To take the mop off a robot vacuum, the owner squeezes two finger pieces together. Both sides should use the same part. Datum: midpoint between the two, on the carrier's face; x outward, y along the robot, z away from the carrier, mm.

- Tunnel: 15.6 wide, 9.05 high, its upper inside corners rounded to 1; it ends at x = 23. Fingers need some 7 more to grip.
- Travel 3 inward, about 4 N by hand. A coil spring, 5 across, pushes at x = 8, z = 4.4.
- Carrier slot: x = 14 to 22, y = ±1.7, 5 deep.
- Behind it, on the container, a catch from x = 19.8 to 24, its face at y = −1.7, z = −5.3 to −8. It must hold when the part is out and be clear when squeezed.
- A snagged cloth may pull with 17 N per side.
- Wet hands, dirty water. 120,000 a year.

A spring-loaded slider in dirty water should run without grease, so I mould it in acetal.

The body is 15 mm wide and 8.8 mm high, and runs from x = 8, where the spring pushes, to x = 30. Its upper edges are rounded so that they clear the tunnel's corners. Two pockets hollow it to walls of 1.7 mm, which avoids sink marks, and a cross web stays between them. Three small ribs on the end give wet fingers a grip.

A leg, 5 × 3 mm, passes through the carrier's slot to z = −7.6. Resting at x = 17 to 22, it overlaps the catch by 2.2 mm; 3 mm of travel frees it with 0.8 mm to spare. Even without the slot's support, 17 N at 6.5 mm gives 17 × 6.5 / 7.5 mm³ = 15 MPa.

The leg sits on the middle line, so the part, turned half round, fits the other side.

The model, in build123d:

```python
"""Mop tab. A hollow, ribbed finger piece; z = 0 lies on the carrier, y = 0 is its middle."""

import math
from build123d import *

DRAFT = 0.6
THIN = 1.5
BLEND = 1
SMALL_BLEND = 0.7
RECESS_Z = 68.5
BLOCK, BLOCK_Z = (-23, 23, -176, -155.5, 1.5), (76.5, 87.5)
TAB_X = 30
TAB_Y = (-173, -158)
TAB_H = 8.8
TAB_SPRING = (5, 0.45, 16)


def outline(*corners):
    """A polygon whose corners are (x, y) or (x, y, radius)."""
    points, ends, edges = [Vector(*c[:2]) for c in corners], [], []
    for k, (corner, p) in enumerate(zip(corners, points)):
        radius = corner[2] if len(corner) > 2 else 0
        back, ahead = (points[k - 1] - p).normalized(), (points[(k + 1) % len(points)] - p).normalized()
        half = math.radians(back.get_angle(ahead)) / 2
        crown = p + (back + ahead).normalized() * radius * (1 / math.sin(half) - 1) if radius else None
        ends.append((p + back * radius / math.tan(half), crown, p + ahead * radius / math.tan(half)))
    for before, (start, crown, end) in zip(ends[-1:] + ends, ends):
        edges.append(Edge.make_line(before[2], start))
        if crown is not None:
            edges.append(Edge.make_three_point_arc(start, crown, end))
    face = Face(Wire(edges))
    return face if face.normal_at().Z > 0 else -face


def rect(x0, x1, y0, y1, r=0):
    return outline((x0, y0, r), (x1, y0, r), (x1, y1, r), (x0, y1, r))


def disc(d, at=(0, 0)):
    return Face(Wire.make_circle(d / 2, Plane((*at, 0))))


def grown(face, by):
    wire = face.faces()[0].outer_wire()
    return Face(wire.offset_2d(by, kind=Kind.INTERSECTION) if abs(by) > 1e-6 else wire)


def prism(face, z0, z1, grow=0, draft=DRAFT):
    """The outline at z0, which narrows by the draft on its way to z1."""
    foot = grown(face, grow)
    if not draft:
        return Solid.extrude(foot.moved(Pos(0, 0, z0)), (0, 0, z1 - z0))
    tip = grown(face, grow - abs(z1 - z0) * math.tan(math.radians(draft)))
    return Solid.make_loft([foot.outer_wire().moved(Pos(0, 0, z0)), tip.outer_wire().moved(Pos(0, 0, z1))], ruled=True)


def pad(face, z0, z1, grow=0, draft=DRAFT):
    add(prism(face, z0, z1, grow, draft))


def basin(face, z0, z1, radius, grow=0):
    """A pocket whose floor runs into its walls in a radius."""
    tool = prism(face, z0, z1, grow)
    add(tool.fillet(radius, tool.faces().sort_by(Axis.Z)[0 if z1 < z0 else -1].edges()), mode=Mode.SUBTRACT)


TAB_LEG = (17, 22, -167, -164)  # reaches through the carrier to the catch

half, inner = (TAB_Y[1] - TAB_Y[0]) / 2, TAB_SPRING[2] / 2
leg = (TAB_LEG[3] - TAB_LEG[2]) / 2
with BuildPart() as tab:
    pad(outline((inner, -half, 1), (TAB_X, -half, 2), (TAB_X, half, 2), (inner, half, 1)), 0, TAB_H)
    fillet(tab.faces().sort_by(Axis.Z)[-1].edges(), SMALL_BLEND)  # clears the tunnel's corners
    for y in (-3.6, 0, 3.6):
        pad(disc(1.8, (TAB_X - 0.2, y)), 0, TAB_H - BLEND)
    basin(rect(BLOCK[1] - 1, TAB_X - 1.7, 1.7 - half, half - 1.7, BLEND), TAB_H, THIN, SMALL_BLEND)
    basin(rect(inner + 1.7, BLOCK[1] - 2.7, 1.7 - half, half - 1.7, BLEND), TAB_H, THIN, SMALL_BLEND)
    pad(rect(TAB_LEG[0], TAB_LEG[1], -leg, leg), 0, RECESS_Z + 0.4 - BLOCK_Z[0])

result = tab.part
```
